- Wall between motor and gears in a toy robot's gearbox. It also holds the lower ends of both gear pins.
- Datum: its gear-side face, at the output axis; x runs toward the motor.
- Motor case and gear cover close on either side: 52 x 25 mm, 4 mm corners, x = -13 to 39, walls 1.6 mm.
- Motor: on the other face at x = 23.5, boss 6.1 mm, with a 6.0 mm pinion already on its shaft. Its can starts at x = 16.
- Fixed pin: 2 mm steel at x = 12, its lower end 2.8 mm below the datum. A gear on it, 18.9 mm across, starts 0.5 mm above; its rim reaches to x = 2.55.
- Output pin: 2 mm steel at x = 0, turning at up to 130 rpm under as much as 20 N, its end 2.2 mm below the datum. The gear on it starts at 2.5 mm, with a recess 4.8 mm wide and 0.6 mm deep underneath.
- Four 2.2 mm screws pass at x = -9 and 35, y = ±8.5.
- Greased for life; 40,000 a year.

One pin turns in this part, so the deck is its own bearing and is moulded in acetal. The plate is 2 mm thick, too thin to hold a pin upright, so each pin gets a 4.4 mm boss that also stands out below, with a 1 mm floor under the hole.

The fixed pin sits in a 2.05 mm hole. The output pin turns in a 2.15 mm one, whose boss rises 2.9 mm, into the recess of the gear above. Less the chamfers, that gives it 4.7 mm of bearing: 20 N / (2 × 4.7) = 2.1 MPa. The boss also keeps that gear in place until the pin goes in.

The motor hole is 6.2 mm, which centres the boss and lets the fitted pinion through. Short lips, 1 mm high on both faces, locate case and cover 0.1 mm inside their walls. All of it draws square to the plate, so a two-plate mould gated at the edge is enough.

The part in CadQuery (millimetres):

```python
"""Gear deck."""

import cadquery as cq

DC_MOTOR_BOSS = 6.1  # boss round the shaft, diameter
LEAD_IN = 0.3
CASE_W, CASE_L, CASE_R, CASE_WALL = 25, 52, 4, 1.6
CASE_X = 13  # middle of the case
DECK_T = 2
CASE_SCREWS = [(CASE_X + sx * (CASE_L / 2 - CASE_R), sy * (CASE_W / 2 - CASE_R)) for sx in (-1, 1) for sy in (-1, 1)]
TAP_CLEAR = 2.4
LIP_T, LIP_H, LIP_PLAY = 1, 1, 0.1
MOTOR_MESH = (0.5, 10, 36, 0.1, 0.9, 1)
FINE_MESH = (0.5, 12, 36, 0.3, 1.05, 1.25)
COARSE_MESH = (0.6, 10, 30, 0.3, 1, 1.05)
MESHES = [MOTOR_MESH, FINE_MESH, COARSE_MESH, COARSE_MESH]
CENTRES = [module * (pinion + wheel) / 2 for module, pinion, wheel, *_ in MESHES]
LAY_X, MOTOR_X = CENTRES[1], CENTRES[1] + CENTRES[0]
WHEEL_TS, WHEEL_GAP, GEAR_PLAY = (1.5, 1.5, 2.6, 5.6), 0.5, 0.2  # the wheels widen with their torque
LEVELS = [(k + 1) * WHEEL_GAP + sum(WHEEL_TS[:k]) for k in range(4)]  # undersides of the four wheels
PIN_SOCKET = 2.05
PIN_BEARING = 2.15
PIN_SEAT = 2.8
PIN_BOSS = 4.4
NEST_H = 0.6
LAY_PIN_L = 17.8


def mouth(part, d, x, z):
    """The edge of the bore of that diameter at x on the piece's middle line, at height z."""
    circles = part.edges("%CIRCLE")
    return circles.filter(lambda e: abs(2 * e.radius() - d) < 0.01 and (e.Center() - cq.Vector(x, 0, z)).Length < 0.01)


inset = CASE_WALL + LIP_PLAY + LIP_T / 2
deck = (
    cq.Workplane("XY", origin=(CASE_X, 0, 0))
    .rect(CASE_L, CASE_W)
    .extrude(-DECK_T)
    .edges("|Z")
    .fillet(CASE_R)
)

# lips that locate case and cover
lips = (
    cq.Workplane("XY", origin=(0, 0, -DECK_T - LIP_H))
    .pushPoints([(LAY_X / 2, s * (CASE_W / 2 - inset)) for s in (-1, 1)])
    .rect(LAY_X, LIP_T)
    .extrude(DECK_T + 2 * LIP_H)
    .pushPoints([(CASE_X + s * (CASE_L / 2 - inset), 0) for s in (-1, 1)])
    .rect(LIP_T, CASE_W / 4)
    .extrude(DECK_T + 2 * LIP_H)
)
deck = deck.union(lips)

for x, level, bore in ((LAY_X, LEVELS[0], PIN_SOCKET), (0, LEVELS[1] + NEST_H, PIN_BEARING)):  # the lay pin's seat and the output pin's bearing
    boss = (
        cq.Workplane("XY", origin=(x, 0, -PIN_SEAT - 1))
        .circle(PIN_BOSS / 2)
        .extrude(PIN_SEAT + 1 + level - GEAR_PLAY)
    )
    pin = cq.Workplane("XY", origin=(x, 0, -PIN_SEAT)).circle(bore / 2).extrude(LAY_PIN_L)
    deck = deck.union(boss).cut(pin)
    deck = mouth(deck, bore, x, level - GEAR_PLAY).chamfer(LEAD_IN - 0.05)

deck = deck.copyWorkplane(cq.Workplane("XY")).pushPoints([(MOTOR_X, 0)]).hole(DC_MOTOR_BOSS + 0.1)
deck = mouth(deck, DC_MOTOR_BOSS + 0.1, MOTOR_X, -DECK_T).chamfer(LEAD_IN)
deck = deck.copyWorkplane(cq.Workplane("XY")).pushPoints(CASE_SCREWS).hole(TAP_CLEAR)

result = deck
```
